Users of a hospital robot see and push this panel, the outer face of a drawer; 600 are needed a year. In plan the robot is a 480 x 500 rectangle with corners of R45, and the panel must follow that outline; the drawer's metal front wall stands 235 ahead of the middle, with 4.5 holes 180 to each side, 50 and 290 above the tier's lower edge. Tiers repeat every 339 mm, fixed side skins begin 201 ahead of the middle, and all visible gaps should be 2 mm; hands push with 35 N anywhere, and it is wiped with disinfectant daily.

At 600 a year a mould for so large a panel doesn't pay. White ABS sheet, 3 mm thick, is cut to size and bent hot over a form, which needs only the form.

The panel wraps round both corners and ends 2 mm past each bend, 203 ahead of the middle. So the seam to the side skin lies on a flat face, where an even 2 mm gap is easy to set, and the drawer can still leave forward. The height is 339 - 2 = 337.

No hole pierces the face: there is nothing to trap dirt, and no screw to undo from outside. Behind it, 15 - 3 = 12 mm is left to the metal wall. That room is for bonded bosses at the four holes and for ribs that pass the 35 N on to the metal, as 3 mm ABS alone would give. The flat part is 390 wide, which reaches beyond all four fixings.

The model, in build123d:

```python
"""Drawer front."""

from build123d import *

WIDTH, DEPTH, CORNER = 480, 500, 45
SKIN = 3
FRONT_HEIGHT = 337
FRONT_WRAP = 47


def plan(inset=0.0, z=0.0, inset_y=None):
    """The robot's rounded square, set in from the outside."""
    with BuildSketch(Plane.XY.offset(z)) as outline:
        RectangleRounded(WIDTH - 2 * inset, DEPTH - 2 * (inset if inset_y is None else inset_y), CORNER - inset)
    return outline.sketch


low = (-WIDTH, -DEPTH)
high = (WIDTH, -DEPTH / 2 + FRONT_WRAP)
height = FRONT_HEIGHT

with BuildPart() as panel:
    with BuildSketch():
        add(plan())
        add(plan(SKIN), mode=Mode.SUBTRACT)
        with Locations(low):
            Rectangle(high[0] - low[0], high[1] - low[1], align=Align.MIN, mode=Mode.INTERSECT)
    extrude(amount=height)

result = panel.part
```
